This housing ends a small robot arm's forearm tube and holds the wrist-pitch drive. Datum: z is the joint's axis, x the tube's.
- Tube: Ø52, ends at x = 33.5; bore Ø44.2, flat at 20.6 toward −z; M3 screws at x = 40 from ±y and −z.
- Ø4.2 cable arrives through the tube, another leaves on +y at x = −9.7, tied.
- A long key must reach bolts down the tube at y ±13.5, z ±5.
- Bearings 40 × 52 × 7 at z 27–34 and 40.5–47.5; Ø50 ring turns behind them.
- Ø52.7 gear ring reaches in to z = 8.6; its two ears, 42.6 wide and 58.2 over both along y, seat at z = 5: M3 screws at (±16, ±25.5), with room for a Ø4.5 spring pin round each.
- Hall switch 4.1 wide at x 28.6, z 22.5.
- Motor 42.3 square behind z = −9.
- Cap at z = −45.5: M3 at (±25.5, ±25.5); tongues 30 × 2 × 2 outside x ±27.
- Vent grille on −x: Ø43.4 lip; 2.9 screws at y ±19.5, z −19.5.
- 4.3 N m, peak 7.7. Ten yearly.

Ten a year with this many openings points to a filament print, in PETG. It stands on its nose, so both bearing seats print upright. They are then milled to Ø51.92 for a light press with epoxy, either side of a Ø49 shoulder.

The body is a 67 mm square. That leaves corner posts 5.5 mm clear of the motor's bevelled corners and 0.4 mm clear of the gear ring's ears, and the posts take the cap's inserts. Toward the output it runs out into a Ø63 nose, which keeps 5.5 mm of wall round the bearings.

A Ø44 spigot enters the tube by 16.5 mm. Its flat clocks the joint, and epoxy with three screws holds it. The spigot is hollow, Ø30, for the cable, and four Ø5 ways at that bore's edge let the key through. The next cable leaves by a notch open toward the cap, so it need not be threaded, and a bar in the wall takes its tie.

CAD program (build123d, mm):

```python
"""Pitch housing."""

import math
from collections import namedtuple
from build123d import *

OFFSET = 91.5  # between the origins of two housings that are screwed together
PRESS = 0.08
PUSH = 0.2
LEAD_IN = 0.6
PILOT_29 = 2.5
INSERT_M3 = (3, 5, 4)
WIDTH = 67
HALF = WIDTH / 2
NOSE = 47.5
PITCH_CORNER, PITCH_TAPER, PITCH_NOSE_D = 6.5, 31, 63
PORT_FACE = 42.5
JOINT_BACK = 45.5
GRILLE_HOLE = 44
EAR_AT = 19.5
CAP_SCREW = 25.5
ROOM_X, ROOM_Y, POST = 27, 29.5, 21.7
TONGUE = (2, 30, 2)
CHAMBER_D, RING_SEAT, RING_SCREW = 53, 5, (16, 25.5)
SLEEVE, SLEEVE_HOLE = (4.5, 10, 0.5), 5  # spring pins round the ring's screws take its torque without play: diameter, length, wall; depth in the housing
BEARING = (40, 52, 7)
BEARING_BACK = 27
BEARING_SHOULDER = 49
HALL = (1.5, 4.1, 3)
HALL_X = 28.6
HOME_Z = 22.5
NOTCH_W, NOTCH_DEPTH, NOTCH_TIE = 5.5, 28, 34  # from the cap
TIE_STRAP = (1, 2.5)
TIE_BAR = 1.9
TIE_WINDOW = (4.2, 3.5)
TIES = {"Cable tie": 6.2, "Bundle tie": 7}  # inside diameter
PORT_DEPTH = 8
Output = namedtuple("Output", "bearing end")  # the front bearing's face, and the hub's end
PORT_OUTPUT = Output(NOSE, OFFSET - PORT_FACE + PORT_DEPTH)
BOLT_AT = (5, 13.5)
TUBE_D = 52
TUBE_SCREW_HIGH = 40
TUBE_SCREW_WAYS = (90, 180, 270)
BOSS_D, BOSS_FLAT, SPIGOT_END, SPIGOT_BORE, KEY_WAY = 44, 20.5, 50, 30, 5
MOTOR_FACE = -9
PLUG_Y = 25
BUS_X = 9.7
SIDES = {  # the side on which a housing has its bus plugs, and the x of each cable notch there, with its tie
    "Shoulder housing": (-1, {-BUS_X: "Bundle tie", BUS_X: "Cable tie"}),
    "Roll housing": (1, {BUS_X: "Cable tie"}),
    "Elbow housing": (-1, {BUS_X: "Cable tie"}),
    "Pitch housing": (1, {-BUS_X: "Cable tie"}),
    "Wrist housing": (1, {-BUS_X: "Cable tie", BUS_X: "Cable tie"}),
    "Tool housing": (-1, {-BUS_X: "Cable tie"}),
}
UP = (Align.CENTER, Align.CENTER, Align.MIN)
CUT = Mode.SUBTRACT


def turned(*profile, mode=Mode.ADD):
    """A profile of (radius, z) revolved about z."""
    with BuildSketch(Plane.XZ) as section:
        Polygon(*profile, align=None)
    revolve(section.sketch, axis=Axis.Z, mode=mode)


def prism(outline, start, end, plane=Plane.XY, mode=Mode.ADD, taper=0):
    way = plane.z_dir * math.copysign(1, end - start)
    extrude(plane.offset(start) * outline, amount=abs(end - start), dir=way, taper=taper, mode=mode)


def rounds(d, start, end, spots=((0, 0),), plane=Plane.XY, mode=Mode.ADD):
    with Locations(*[plane.offset(min(start, end)).location * Pos(*spot) for spot in spots]):
        Cylinder(d / 2, abs(end - start), align=UP, mode=mode)


def holes(d, start, end, spots=((0, 0),), plane=Plane.XY):
    rounds(d, start, end, spots, plane, CUT)


def block(xs, ys, zs, mode=Mode.ADD):
    with Locations((sum(xs) / 2, sum(ys) / 2, sum(zs) / 2)):
        Box(abs(xs[1] - xs[0]), abs(ys[1] - ys[0]), abs(zs[1] - zs[0]), mode=mode)


def insert_holes(insert, mouth, way, spots=((0, 0),), plane=Plane.XY, beyond=2.5):
    """The seat of a heat-set insert, with room for the screw's tip behind it."""
    thread, length, hole = insert
    holes(hole, mouth, mouth + way * length, spots, plane)
    holes(thread + 0.3, mouth, mouth + way * (length + beyond), spots, plane)


def corners(x, y):
    return [(x, y), (-x, y), (-x, -y), (x, -y)]


def around(radius, count, start=0):
    return [(radius * math.cos(math.radians(start + 360 * k / count)), radius * math.sin(math.radians(start + 360 * k / count))) for k in range(count)]


def radial(angle, z):
    """A plane whose normal leaves the z axis at that height."""
    return Plane(origin=(0, 0, z), x_dir=(0, 0, 1), z_dir=(*around(1, 1, angle)[0], 0))


def keyed(d, flat, toward=180):
    """A circle with one flat, which clocks two pieces and carries their torque."""
    with BuildSketch() as outline:
        Circle(d / 2)
        with Locations(Rot(0, 0, toward) * Pos(flat + d / 2, 0)):
            Rectangle(d, d, mode=CUT)
    return outline.sketch


def spigot(d, flat, root, tip, toward=180, plane=Plane.XY):
    lead = tip - math.copysign(LEAD_IN, tip - root)
    prism(keyed(d, flat, toward), root, lead, plane)
    loft([plane.offset(lead) * keyed(d, flat, toward), plane.offset(tip) * keyed(d - 2 * LEAD_IN, flat - LEAD_IN, toward)], ruled=True)


def tie_plane(at, outward, along):
    """On a wall's face: x leaves the wall, z runs with the cable."""
    return Plane(origin=at, x_dir=outward, z_dir=along)


def tie_anchor(plane, tie="Cable tie"):
    """A window in the wall, with a half-round bar across it."""
    r, (depth, width) = TIES[tie] / 2, TIE_WINDOW
    with BuildSketch() as window:
        Rectangle(2 * depth, 2 * (r + TIE_STRAP[0] + 1))
        with Locations((r - TIE_BAR, 0)):
            Circle(r - 0.05, mode=CUT)
    prism(window.sketch, -width / 2, width / 2, plane, CUT)


def bevelled_square(side, bevel, radius=0):
    with BuildSketch() as outline:
        Rectangle(side, side)
        chamfer(outline.vertices(), bevel)
        if radius:
            fillet(outline.vertices(), radius)
    return outline.sketch


RING_SCREWS = corners(*RING_SCREW)
CAP_SCREWS = corners(CAP_SCREW, CAP_SCREW)
BOLTS = corners(*BOLT_AT)
EARS = [(EAR_AT, -EAR_AT), (-EAR_AT, -EAR_AT)]
PORT_PLANE = Plane(origin=(OFFSET, 0, 0), x_dir=(0, 0, -1), z_dir=(-1, 0, 0))  # across the tube's axis at x = 91.5, facing the housing; the key's ways are measured from it


def pitch_skin(back):
    """A bevelled box that runs out into a round nose."""
    square = bevelled_square(WIDTH, PITCH_CORNER, 6)
    turns = sorted(math.degrees(math.atan2(v.Y, v.X)) for v in square.vertices())
    with BuildSketch() as nose:
        with BuildLine():
            for a, b in zip(turns, turns[1:] + [turns[0] + 360]):
                CenterArc((0, 0), PITCH_NOSE_D / 2, a, b - a)
        make_face()
    prism(square, -back, PITCH_TAPER)
    loft([Pos(0, 0, PITCH_TAPER) * square, Pos(0, 0, NOSE) * nose.sketch], ruled=True)


def room():
    """The motor's room, between four corner posts."""
    with BuildSketch() as outline:
        Rectangle(2 * ROOM_X, 2 * ROOM_Y)
        with Locations(*corners(POST + 10, POST + 10)):
            RectangleRounded(20, 20, CAP_SCREW - POST, mode=CUT)
    return outline.sketch


def gear_chamber(output):
    """The output ring's chamber, two bearing seats either side of a shoulder, and the groove of the home sensor."""
    chamber, seat, shoulder = CHAMBER_D / 2, (BEARING[1] - PRESS) / 2, BEARING_SHOULDER / 2
    rear, front, mouth = BEARING_BACK + BEARING[2], output.bearing - BEARING[2], output.bearing
    turned((0, RING_SEAT), (chamber + LEAD_IN, RING_SEAT), (chamber, RING_SEAT + LEAD_IN), (chamber, BEARING_BACK - LEAD_IN), (seat, BEARING_BACK),
           (seat, rear), (shoulder, rear), (shoulder, front), (seat, front), (seat, mouth - LEAD_IN), (seat + LEAD_IN, mouth), (0, mouth), mode=CUT)
    block((0, HALL_X), (-HALL[1] / 2 - PUSH, HALL[1] / 2 + PUSH), (MOTOR_FACE - 6, HOME_Z + HALL[2] / 2), CUT)


def notch_anchor(back, side, x):
    return tie_plane((x, side * HALF, NOTCH_TIE - back), (0, side, 0), (0, 0, 1))


def hollow(back, shift, output, name):
    """What all housings share: room, chamber, inserts, the grille's opening, and cable notches, open toward the cap, each with its kind of tie."""
    prism(room(), -back, RING_SEAT, mode=CUT)
    gear_chamber(output)
    holes(SLEEVE[0], RING_SEAT, RING_SEAT + SLEEVE_HOLE, RING_SCREWS)
    insert_holes(INSERT_M3, RING_SEAT + SLEEVE_HOLE, 1, RING_SCREWS, beyond=3)
    insert_holes(INSERT_M3, -back, 1, CAP_SCREWS)
    reach = ROOM_X + TONGUE[0] + PUSH / 2
    block((-reach, reach), (-(TONGUE[1] + PUSH) / 2, (TONGUE[1] + PUSH) / 2), (-back, -back + TONGUE[2] + PUSH), CUT)
    holes(GRILLE_HOLE, -HALF, 0, [(0, shift)], Plane.YZ)
    holes(PILOT_29, -HALF, -POST, [(y, z + shift) for y, z in EARS], Plane.YZ)
    side, notches = SIDES[name]
    for x, tie in notches.items():
        with BuildSketch() as notch:
            with Locations((-back, x)):
                SlotOverall(2 * NOTCH_DEPTH, NOTCH_W)
        prism(notch.sketch, side * PLUG_Y, side * WIDTH, Plane.ZX, CUT)
        tie_anchor(notch_anchor(back, side, x), tie)


def boss_surface(way):
    return (BOSS_FLAT if way == 180 else BOSS_D / 2) - 0.3


def boss_insert_hole(plane, way):
    holes(INSERT_M3[2], boss_surface(way), TUBE_D / 2, plane=plane)
    insert_holes(INSERT_M3, boss_surface(way), -1, plane=plane, beyond=2.7)


name = "Pitch housing"

side = SIDES[name][0]
with BuildPart() as housing:
    pitch_skin(JOINT_BACK)
    spigot(BOSS_D, BOSS_FLAT, HALF, SPIGOT_END, 270, Plane.YZ)
    hollow(JOINT_BACK, 0, PORT_OUTPUT, name)
    holes(SPIGOT_BORE, HALF, SPIGOT_END, plane=Plane.YZ)
    holes(KEY_WAY, OFFSET - SPIGOT_END, OFFSET, BOLTS, PORT_PLANE)  # a long key reaches the bolts at the tube's foot
    block((POST, HALF), (-5 * side, 14 * side), (MOTOR_FACE - 10, MOTOR_FACE + 6), CUT)  # cable way
    for way in TUBE_SCREW_WAYS:
        boss_insert_hole(Plane(Rot(0, -90, 0) * radial(way, -TUBE_SCREW_HIGH).location), way)

result = housing.part
```
